Between a gripper's piston and its two levers runs a short rod, 500 a year, sliding 6 mm in a 20 mm bore that loses 0.03 mm to its hard coat. With z up from the rod's lower end, that end sits 2 mm deep in the piston, held by an M6 screw that enters 10.1 mm and is tightened to 8 N m; an O-ring in the bore rubs between z 5.5 and 13.5, and from each side a lever's round tip, 5.93 mm thick and 12.8 mm wide, bears at z 19.5, up to 6.85 mm from the axis, with 1,724 N down or 1,504 N up if one jaw jams. At the top of the stroke the jaws' lower edges stand at z 25.5, 7 mm from the axis, and they close 6 mm as the rod sinks 6 mm; a key can reach the rod only between them.

Lever tips on narrow lines and a rubbing seal want a hard skin, so the rod is 16MnCr5: turned, notched, case-hardened, ground and hard-chromed. It is 19.9 mm across, which leaves 0.04 mm of play after chrome and coat.

Each notch is 6 mm high with a round bottom, and a 6.6 mm web stays between them. Only the upward load passes through that web, and bends it with 1,504 × 6.85 = 10.3 N m. Over a section 19 mm wide, with the direct load added, that gives about 90 MPa.

Above the notches a ridge 7.4 mm wide stiffens the head. Its 45 degree flanks sink as fast as the jaws close over it. A 4 mm hex socket in the ridge holds the rod while the M6 screw is tightened. The thread is 12.5 mm deep and ends below the notches. A slim taper at the lower end leads the rod through its O-ring.

The part in build123d (millimetres):

```python
"""Piston rod. A ground plunger whose two notches take the levers, which also keep it from turning"""

import math
from build123d import *

M6 = (6, 1, 5)
TAP_RUN_OUT = 1.6
MOUTH = 0.3  # chamfer at the mouths of the thread and of the key's pilot hole
BREAK = 0.3
STROKE = 6  # of the piston and of each jaw
DRIVE_SLOT_W = 6
PIVOT_Z = 42
ROOF_Z = 27.5
SEAL_LEAD = 0.8
SEAL_LEAD_ANGLE = 25
ROD_BORE = 20  # one bore from the cylinder to the jaw slot guides the rod's shank and head; the rod fills it, so no dirt collects
PISTON_SEAT = 2
ROD_D, ROD_THREAD = ROD_BORE - 0.1, 12.5  # 0.04 of play is left after its chrome and the body's coat
WEB, HEAD_H = 6.6, 2.7  # between the notches, and above them
CREST_W, CREST_H = 7.4, 2.3  # a ridge with 45 degree flanks stiffens the head, and sinks as fast as the jaws close over it
KEY_AF, KEY_DEPTH, KEY_PILOT_D, KEY_PILOT_DEPTH = 4, 3, 4.1, 3.6  # a hex key between the open jaws holds the rod for its screw
ROD_Z = ROOF_Z - PISTON_SEAT
TIP_Z = PIVOT_Z + STROKE / 2 - ROD_Z  # the middle of the notches
HEAD_Z = TIP_Z + DRIVE_SLOT_W / 2 + HEAD_H
ROD_L = HEAD_Z + CREST_H
SEAL_LEAD_R = SEAL_LEAD * math.tan(math.radians(SEAL_LEAD_ANGLE))


def facing(point, normal):
    return Plane(origin=point, z_dir=normal)


def drilled_depth(thread, depth):
    return depth + TAP_RUN_OUT * thread[1]


def tapped_hole(thread, depth):
    CounterSinkHole(thread[0] / 2, thread[0] / 2 + MOUTH, depth, 90)
    Hole(thread[2] / 2, drilled_depth(thread, depth))


def hex_socket(across_flats, top, depth):
    with BuildSketch(Plane.XY.offset(top - depth)) as socket:
        RegularPolygon(across_flats / 2, 6, major_radius=False)
    extrude(socket.sketch, amount=depth, mode=Mode.SUBTRACT)


r, notch_r = ROD_D / 2, DRIVE_SLOT_W / 2
with BuildPart() as rod:
    with BuildSketch(Plane.XZ):
        Polygon((0, 0), (r - SEAL_LEAD_R, 0), (r, SEAL_LEAD), (r, ROD_L - BREAK), (r - BREAK, ROD_L), (0, ROD_L), align=None)
    revolve(axis=Axis.Z)

    # A notch and a flank of the crest on each side
    with BuildSketch(Plane.XZ) as sides:
        Polygon((CREST_W / 2, ROD_L), (CREST_W / 2 + CREST_H, HEAD_Z), (r - BREAK, HEAD_Z), (r + BREAK, HEAD_Z - 2 * BREAK),
                (r + BREAK, ROD_L), align=None)
        fillet(sides.vertices().sort_by(Axis.X)[1], notch_r)
        with Locations((WEB / 2 + r, TIP_Z)):
            SlotOverall(ROD_D, DRIVE_SLOT_W)
        mirror(about=Plane.YZ)
    extrude(amount=ROD_D, both=True, mode=Mode.SUBTRACT)

    # Thread for the piston screw, and the socket for a key
    with Locations(facing((0, 0, 0), (0, 0, -1))):
        tapped_hole(M6, ROD_THREAD)
    with Locations((0, 0, ROD_L)):
        CounterSinkHole(KEY_PILOT_D / 2, KEY_PILOT_D / 2 + MOUTH, KEY_PILOT_DEPTH, 90)
    hex_socket(KEY_AF, ROD_L, KEY_DEPTH)

result = rod.part
```
